- Guides the pin of a hand-set slice gauge on a meat knife. 300 a year.
- Datum: the back face of an aluminium housing, 13.9 mm thick, with a 12 mm through hole.
- The pin is hardened stainless, 8 mm m6, and slides by 10.1 mm. A second, loose guide only stops rotation.
- In front, the gauge's slide comes to rest on the housing's front face; nothing may stand proud there.
- Behind, a screw head 9.5 mm wide on the pin must be stopped 24 mm behind the datum.
- Room behind the housing: 15 mm in diameter around the pin.
- The meat's push tilts the gauge with up to 23 N m. The gauge is 115 mm below the pin and may shift by 0.2 mm. The setting screw, 40 mm above the pin, holds the slide lengthwise, so the gauge swings about a point 155 mm away.
- Wet, with fat and cleaner; hardly any oil.

Tilt decides the length. With 0.03 mm of play, a bush only as long as the housing's hole would let the gauge move 0.03 × 155 / 13.5 = 0.34 mm. I extend it backward to the stop, 24 mm behind the housing. The bore is then 37.5 mm long, and the shift falls to 0.12 mm. Peak pressure from 23 N m falls too, from about 94 to 12 MPa.

The same rear face stops the screw head, so no separate stop is needed.

The front part is 12.03 mm in diameter and pressed into the 12 mm hole. It ends 0.4 mm below the front face, clear of the slide. The rear part is 14 mm, which gives a shoulder against the housing and stays inside the 15 mm room.

Pressing closes the bore by about 0.016 mm, but only in the front 13.5 mm. Reamed to 8.05 mm, it has 0.02 mm of play there and 0.04 mm behind, or 0.03 mm on average. The gauge then shifts by 0.03 × 155 / 37.5 = 0.12 mm. A bore of 8.08 mm would have 0.06 mm of play on average and let the gauge shift by 0.25 mm, which is 0.05 mm too much.

That is play alone. At the full 23 N m the 8 mm pin bends too, by up to 23,000 × (37.5 / 3 + 10.5) / (200,000 × 201) = 0.013 rad, and moves the gauge by about 2 mm more. No bush cures that. To hold 0.2 mm at full push, the pin must be 20 mm thick, with hole, bush and room to match; it then adds only 0.05 mm. The 9.5 mm screw head would slip into so wide a bore, so it also needs a washer under it that is wider than the bore. But so thick a pin fits neither the 12 mm hole nor the 15 mm room. Within this brief the gauge can't hold 0.2 mm at full push, and the bush is drawn for the 8 mm pin, without a washer. With that pin, the gauge stays within 0.2 mm only up to 23 × (0.2 - 0.12) / 2 = 0.9 N m. The lead engineer must choose: move the guide to where a 20 mm pin has room, which changes housing and slide too, or accept a shift of about 2 mm at full push.

Phosphor bronze runs on hardened steel with little oil and resists the wet. It is turned from bar.

The part in CadQuery (millimetres):

```python
"""Guide bush."""

import cadquery as cq

GAP_RANGE = (-6.9, 3.2)
SLIDE_Z = (20.8, 32.8)
HOUSING_STEP = SLIDE_Z[0] + GAP_RANGE[0]
GUIDE_PIN = (8, 60)
GUIDE_BUSH = (12, 14)
GUIDE_BORE = 8.05  # pressing closes its front part by 0.016
GUIDE_END = SLIDE_Z[1] - GUIDE_PIN[1]

way = GUIDE_BORE

seat, body = GUIDE_BUSH
back, fore = GUIDE_END + GAP_RANGE[1], HOUSING_STEP - 0.4
bush = (  # its back is the slide's front stop
    cq.Workplane("XY", origin=(0, 0, back))
    .circle(body / 2)
    .extrude(-back)
    .faces("<Z")
    .edges()
    .chamfer(0.5)
    .faces(">Z")
    .workplane()
    .circle((seat + 0.03) / 2)
    .extrude(fore)
    .faces(">Z")
    .edges()
    .chamfer(0.5)
    .faces(">Z")
    .workplane()
    .hole(way)
)

result = bush
```
